The tail cap of a dish wand needs a soft outside that wet fingers can turn, and a soft lining for its hanging hole.

It covers a copolyester core. From the core's front end: an oval of 29 × 24.6 mm runs straight for 29 mm, then rounds off to a tip at 48.5 mm. The hole's axis is at 29.5 mm, through the lower height. The hole is 10 mm wide at mid-height and 10.4 mm at 7.5 mm from there, then flares to 17.5 mm at 12.3 mm. Behind it, from 36.3 mm, two slots 1.2 mm wide and 5 mm apart are cut into the core from each side. They leave a 1.8 mm web at mid-height and widen outward by 0.5° a side.

In front, past a narrow rim of 31.4 × 27 mm, lies an oval handle of 32 × 27.6 mm; the skin should run flush with it. A 6 mm hook must pass. It sees hand torque, soap and 70 °C water. Quantity: 500,000 a year.

Soft, grippy and bonded to copolyester: that is TPE, moulded as a second shot over the core. No glue is needed, and the core stays on its steel to carry the melt's pressure.

Flush with the handle means 32 × 27.6 mm outside, so the skin is 1.5 mm thick all along, and rounds off at the tail like the core. In the hole the lining is 1 mm, which leaves 8 mm for the 6 mm hook. The flares stay, so that the hook finds its way in from either side.

Torque doesn't rest on the bond alone. The section is oval, the skin passes through the hole from one side to the other, and it fills the four slots behind it. Each mould half carries one flare of the hole.

The model, in FreeCAD:

```python
"""Cap skin. x runs along the handle's axis to the tail; the core's front end is at x = CORE_X, 1.55 mm."""

import math

import FreeCAD as App
import Part
from FreeCAD import Vector

DRAFT = 1
RIDGE_H = 0.35
TAIL_W, TAIL_H = 16, 13.8
CAP_L, CAP_END, RIM_T, SKIN_T = 51.5, 21, 1.2, 1.5
EYE_X, EYE_D, EYE_FLARE_D, EYE_FLARE_Z = 31, 8, 18.5, 7.5
CORE_T = 1.8
EYE_SKIN_T = 1
SLOT_W = 1.2
SLOT_PITCH = 5
CORE_X = RIM_T + RIDGE_H


def cap_form(inset=0):
    height = TAIL_H - inset
    tip = Vector(CAP_L - inset, 0, 0)
    bend = Vector(CAP_L - CAP_END, 0, -height)
    sides = Part.makePolygon([tip, Vector(CORE_X, 0, 0), Vector(CORE_X, 0, -height), bend])
    ellipse = Part.Ellipse(tip, bend, Vector(CAP_L - CAP_END, 0, 0))
    end = Part.ArcOfEllipse(ellipse, 0, math.pi / 2).toShape()
    profile = Part.Face(Part.Wire([*sides.Edges, end]))
    form = profile.revolve(Vector(0, 0, 0), Vector(1, 0, 0), 360)
    widen = App.Matrix()
    widen.scale(1, (TAIL_W - inset) / height, 1)
    return form.transformGeometry(widen)


def eye_side(grow):
    """One side of the hanging hole, which flares at both ends: radius, z."""
    waist, top = EYE_D / 2 + grow, TAIL_H + 0.5
    half = [(waist + 0.2, EYE_FLARE_Z), (EYE_FLARE_D / 2 + grow, top), (0, top)]
    return [*[(r, -z) for r, z in half[::-1]], (waist, 0), *half]


def eye(grow=0):
    points = [Vector(r, 0, z) for r, z in eye_side(grow)]
    profile = Part.Face(Part.makePolygon([*points, points[0]]))
    form = profile.revolve(Vector(0, 0, 0), Vector(0, 0, 1), 360)
    return form.rotated(Vector(0, 0, 0), Vector(0, 0, 1), 60).translated(Vector(EYE_X, 0, 0))


def rectangle(center, length, width):
    x, y = length / 2, width / 2
    corners = [(-x, -y), (x, -y), (x, y), (-x, y), (-x, -y)]
    return Part.makePolygon([center + Vector(dx, dy, 0) for dx, dy in corners])


def core_form():
    """The core's outside, as a solid; two narrow slots from each side core out its tip and key the skin."""
    form = cap_form(SKIN_T).cut(eye(EYE_SKIN_T))
    slot_x = EYE_X + EYE_D / 2 + EYE_SKIN_T + CORE_T + CAP_END / 2
    spread = 2 * TAIL_H * math.tan(math.radians(DRAFT / 2))
    for y in (-SLOT_PITCH / 2, SLOT_PITCH / 2):
        bottom = rectangle(Vector(slot_x, y, CORE_T / 2), CAP_END, SLOT_W)
        top = rectangle(Vector(slot_x, y, CORE_T / 2 + TAIL_H), CAP_END + spread, SLOT_W + spread)
        slot = Part.makeLoft([bottom, top], True)
        form = form.cut(slot).cut(slot.mirror(Vector(0, 0, 0), Vector(0, 0, 1)))
    return form


def skin_form():
    return cap_form().cut(eye())


result = skin_form().cut(core_form())
Part.show(result)
```
